In a small classroom robot, a gearmotor lies against the underside of a 1.6 mm circuit board. This part holds it there. Datum: the gearbox's front face, the motor's centre line and the board's underside.

- Motor section: 12 mm wide, 10 mm high, with slight scatter. No rattle allowed.
- The gearbox has three plates across the full section, at 0 to 0.8, 5.3 to 6.1 and 8.2 to 9 mm behind the face. Between them its sides are open to 0.5 mm depth. The motor can follows.
- Board holes: 2.3 mm at 7.4 mm back, 8.6 mm either side; 2.0 mm at 12.2 mm back, 7.6 mm either side.
- 2 mm thread-forming screws come from above and reach 6.4 mm below the board.
- The wheel, 7.65 mm ahead of the face, pushes up with 11 N. Motor torque reaches 55 mN m.
- Stay within 13 mm of the board, for floor clearance.
- 40,000 a year, all interchangeable between left and right.

The upward push tries to lever the gearbox's rear off the board with 11 × 7.65 / 8.6 = 10 N. The bracket must resist that for years without relying on screw torque, so I mould it in stiff PA6-GF30.

It is a channel with 1.4 mm walls and a 1.5 mm floor. Rim and bosses seat on the board, leaving the motor 0.2 mm of play. Two ribs 0.4 mm high, under the rear gearbox plate, are crushed by the difference and take up the scatter.

Two keys, 4.3 mm long, enter the 4.5 mm gap between the front and middle plates and hold the motor lengthwise.

Pegs of 1.9 mm fit the 2.0 mm holes. Both are at the inner end, so the bracket can't go on backwards. The bosses are 6.6 mm high with 1.6 mm pilots, just deeper than the screws reach.

CAD program (CadQuery, mm):

```python
"""Motor bracket. The board lies on z = 0, and z points down from it; x = 0 is at the screw holes, 7.4 behind the gearbox's front face, and x points to the wheel. Two pegs locate the bracket, its screws seat the rim and bosses on the board, and two crush ribs take up the motor's play."""

from math import radians, tan
import cadquery as cq

DRAFT, ROOT_R = 0.5, 0.4  # of moulded walls and their inside corners
SIDES = (-1, 1)  # of the motor, across its width
LEAD_IN = 0.3
MOTOR_W = 12
MOTOR_H = 10
GEARBOX_L = 9
PLATE_T = 0.8
MID_PLATE_AT = -6.1
MOTOR_X = 29.5
M2_CLEAR = 2.3
PILOT_D = 1.6
BRACKET_L, BRACKET_WALL, BRACKET_FLOOR, BRACKET_EDGE_R, BRACKET_PLAY = 13.4, 1.4, 1.5, 2, 0.1
FLOOR_PLAY, RIB_R, RIB_L, RIB_SPAN = 0.2, 0.4, 2, 9.6  # two crush ribs on the floor, drawn as moulded, meet the gearbox's rear plate and press the motor against the board
BRACKET_HOLES, BOSS_D, BOSS_H, FLANGE_L, FLANGE_W, FLANGE_H = 17.2, 4.8, 6.6, 7.4, 18.2, 2
PEG_D = 1.9
PEG_IN = 1.4
PEG_AT = (-4.8, 7.6)
KEY_H, KEY_LEAD, KEY_BACK, MOUTH = 0.45, 1, 0.2, 0.4
KEY_L = -MID_PLATE_AT - 2 * PLATE_T - 2 * BRACKET_PLAY
BRACKET_X = MOTOR_X - PLATE_T - BRACKET_PLAY + KEY_BACK - BRACKET_L / 2
CHANNEL_H = MOTOR_H + FLOOR_PLAY
RIB_AT = MOTOR_X - GEARBOX_L + PLATE_T / 2 - BRACKET_X


def lean(height):
    """How far a drafted wall leans over that height."""
    return height * tan(radians(DRAFT))


def bracket_channel():
    """For the N20's 12 x 10 section, with a chamfered mouth."""
    half = MOTOR_W / 2 + BRACKET_PLAY
    wide = half + lean(CHANNEL_H - MOUTH)
    side = [(wide + MOUTH, 0), (wide, MOUTH), (half, CHANNEL_H)]
    points = side + [(-y, z) for y, z in reversed(side)]
    return cq.Sketch().polygon(points + points[:1]).vertices(">Y").fillet(ROOT_R)


def bracket_key():
    """It stands on the floor, two thirds in the wall, and its tip tapers to find the gap between two gearbox plates."""
    height = CHANNEL_H - 2 * MOUTH - KEY_LEAD
    return (
        cq.Workplane("XY", origin=(0, 0, CHANNEL_H))
        .workplane(invert=True)
        .rect(KEY_L, 3 * KEY_H)
        .extrude(height, taper=DRAFT)
        .faces("<Z")
        .workplane()
        .rect(KEY_L - 2 * lean(height), 3 * KEY_H - 2 * lean(height))
        .extrude(KEY_LEAD, taper=30)
    )


bracket = (
    cq.Workplane("XY")
    .rect(BRACKET_L, MOTOR_W + 2 * (BRACKET_PLAY + BRACKET_WALL + lean(CHANNEL_H)))
    .extrude(CHANNEL_H + BRACKET_FLOOR, taper=DRAFT)
    .edges("|X and >Z")
    .fillet(BRACKET_EDGE_R)
)
bosses = (
    cq.Workplane("XY")
    .slot2D(BRACKET_HOLES + BOSS_D, BOSS_D, 90)
    .extrude(BOSS_H, taper=2 * DRAFT)
)
flange = (
    cq.Workplane("XY", origin=(LEAD_IN - BRACKET_L / 2 + FLANGE_L / 2, 0, 0))
    .placeSketch(cq.Sketch().rect(FLANGE_L, FLANGE_W).vertices().fillet(1))
    .extrude(FLANGE_H, taper=2 * DRAFT)
)
channel = cq.Workplane("YZ").placeSketch(bracket_channel()).extrude(BRACKET_L, both=True)
bracket = bracket.union(bosses).union(flange).cut(channel)

key = bracket_key().translate(((BRACKET_L - KEY_L) / 2 - KEY_BACK, 0, 0))
for s in SIDES:
    bracket = bracket.union(key.translate((0, s * (MOTOR_W + 2 * BRACKET_PLAY + KEY_H) / 2, 0)))

ribs = (
    cq.Workplane("YZ", origin=(RIB_AT, 0, CHANNEL_H))
    .pushPoints([(s * RIB_SPAN / 2, 0) for s in SIDES])
    .circle(RIB_R)
    .extrude(RIB_L / 2, both=True)
)
pegs = (
    cq.Workplane("XY")
    .pushPoints([(PEG_AT[0], s * PEG_AT[1]) for s in SIDES])
    .circle(PEG_D / 2)
    .extrude(-PEG_IN)
)
bracket = bracket.union(ribs).union(pegs).edges("<Z").chamfer(LEAD_IN)

screw_hole = (
    cq.Workplane("XZ")
    .polyline([
        (0, 0),
        (M2_CLEAR / 2, 0),
        (PILOT_D / 2, 2 * LEAD_IN),
        (PILOT_D / 2, BOSS_H),
        (0, BOSS_H),
    ])
    .close()
    .revolve(360, (0, 0, 0), (0, 1, 0))
)
for s in SIDES:
    bracket = bracket.cut(screw_hole.translate((0, s * BRACKET_HOLES / 2, 0)))

result = bracket
```
